All positions run outward along the axis, from the gear case's back face.

- The part carries one wheel of a robotic mower and turns it.
- Two bearings, 10 × 26 × 8: at 3.3 to 11.3 and at 25 to 33. The case is closed behind the first; everything else goes on from outside.
- Wheel gear: hub 8.6 long, centred at 20.3, bore 12.6 with flats 10.6 apart.
- Rubber lip seal for a 10 mm shaft, at 35 to 42.
- Plastic wheel: 10 mm bore from 45.3 to 70.5, with a slot for a 4 × 30 spring pin across the axis at 50.6. An M5 × 10 screw with a 16 mm head keeps it on, and must not squeeze the plastic.
- Loads: 240 N at 56.5 when the mower lands on one wheel; 4.7 N m when the wheel jams.
- Rain and wet grass; 16,000 a year.

The landing decides the strength. The load acts 27.5 mm outside the outer bearing's middle, so the axle bends there with 6.6 N m, or 67 MPa on 10 mm. The jam adds 24 MPa of shear there, and gives about 36 at the cross hole for the wheel's pin. Stainless 303 carries both, doesn't rust under the seal and turns well.

A collar of 12.5 mm fills the space between the bearings and keeps them apart. Two flats, 10.5 mm apart and 9.4 long, are milled into its outer part. The gear slides on from outside as far as the step where they end, and the outer bearing then shuts it in.

The bearing seats are 10.004 mm, ground for a light press. Outside them the axle is 9.98, so the outer bearing slips along it until it reaches its seat. The seal runs on this ground part too.

A 4 mm cross hole takes the wheel's pin. The seal has to slide over this hole to reach its place, and sharp mouths could cut its lip, so both are rounded by 0.5 mm and polished. The axle is 67.3 mm long and stands 0.1 mm proud of the wheel, so the M5 screw seats on steel.

The model, in FreeCAD:

```python
"""Axle. z runs outward from its inner end, which lies 3.3 from the gear case's back face."""

import FreeCAD as App
import Part
from FreeCAD import Vector

FOAM_FITTED = 2
DISC_Y = 171  # outermost face of the wheel discs
DISC_DISH = 3.5
WHEEL_PLAY = 0.1
DRIVE_PIN_D = 4
DRIVE_PIN_AT = 20
PAD_Y = 95
CASE_Y = PAD_Y + FOAM_FITTED
CASE_T, CASE_DEPTH = 3, 25
GEAR_Z = 20.3
GEAR_HUB_L = 8.6
GEAR_PLAY = 0.4
BEARING_D = 10
BEARING_W = 8
AXLE_PLAY, AXLE_CHAMFER = 0.3, 0.6  # the inner bearing floats so far off the case's back
AXLE_SEAT_D, AXLE_D = BEARING_D + 0.004, BEARING_D - 0.02  # bearing seats k5; the outer bearing slips over the rest
AXLE_COLLAR_D, AXLE_COLLAR_AF, AXLE_THREAD_L = 12.5, 10.5, 12
AXLE_Z0 = CASE_T + AXLE_PLAY
AXLE_L = round(DISC_Y - DISC_DISH + WHEEL_PLAY - CASE_Y - AXLE_Z0, 1)  # its end stands proud of the disc, so that the screw seats on steel
AXLE_COLLAR = (BEARING_W, CASE_DEPTH - AXLE_Z0)
GEAR_SEAT = GEAR_Z - GEAR_HUB_L / 2 - GEAR_PLAY


def rod(d, z0, z1):
    """A plain cylinder between two heights."""
    return Part.makeCylinder(d / 2, abs(z1 - z0), Vector(0, 0, min(z0, z1)))


def lead_in(shape, d, z, way, size=0.5):
    """Chamfers the mouth at z of a bore that runs on up (1) or down (-1)."""
    return shape.cut(Part.makeCone(d / 2 + size, d / 2, size, Vector(0, 0, z), Vector(0, 0, way)))


start, end = AXLE_COLLAR
axle = rod(AXLE_SEAT_D, 0, end + BEARING_W)
axle = axle.fuse(rod(AXLE_D, end + BEARING_W, AXLE_L)).removeSplitter()
rims = [
    e for e in axle.Edges
    if isinstance(e.Curve, Part.Circle) and (e.CenterOfMass.z < 0.01 or e.CenterOfMass.z > AXLE_L - 0.01)
]
axle = axle.makeChamfer(AXLE_CHAMFER, rims)
axle = axle.fuse(rod(AXLE_COLLAR_D, start, end)).removeSplitter()

flat_h = end - GEAR_SEAT + AXLE_Z0
for x in (AXLE_COLLAR_AF / 2, -AXLE_COLLAR_AF / 2 - 4):  # flats for the gear
    axle = axle.cut(Part.makeBox(4, 2 * AXLE_COLLAR_D, flat_h, Vector(x, -AXLE_COLLAR_D, end - flat_h)))

pin_z = AXLE_L - DRIVE_PIN_AT  # for the pin that drives the wheel
axle = axle.cut(Part.makeCylinder(DRIVE_PIN_D / 2, 2 * AXLE_D, Vector(0, AXLE_D, pin_z), Vector(0, -1, 0)))
mouths = [
    e for e in axle.Edges
    if abs(e.CenterOfMass.z - pin_z) < 0.1 and abs(e.CenterOfMass.y) > AXLE_D / 4
]
axle = axle.makeFillet(0.5, mouths)  # this hole's mouths, also polished: the seal slides over them

axle = axle.cut(rod(5, AXLE_L - AXLE_THREAD_L, AXLE_L))  # M5 for the wheel's screw
axle = axle.cut(rod(4.2, AXLE_L - AXLE_THREAD_L - 3, AXLE_L))
axle = lead_in(axle, 5, AXLE_L, -1, 0.3)

result = axle
Part.show(result)
```
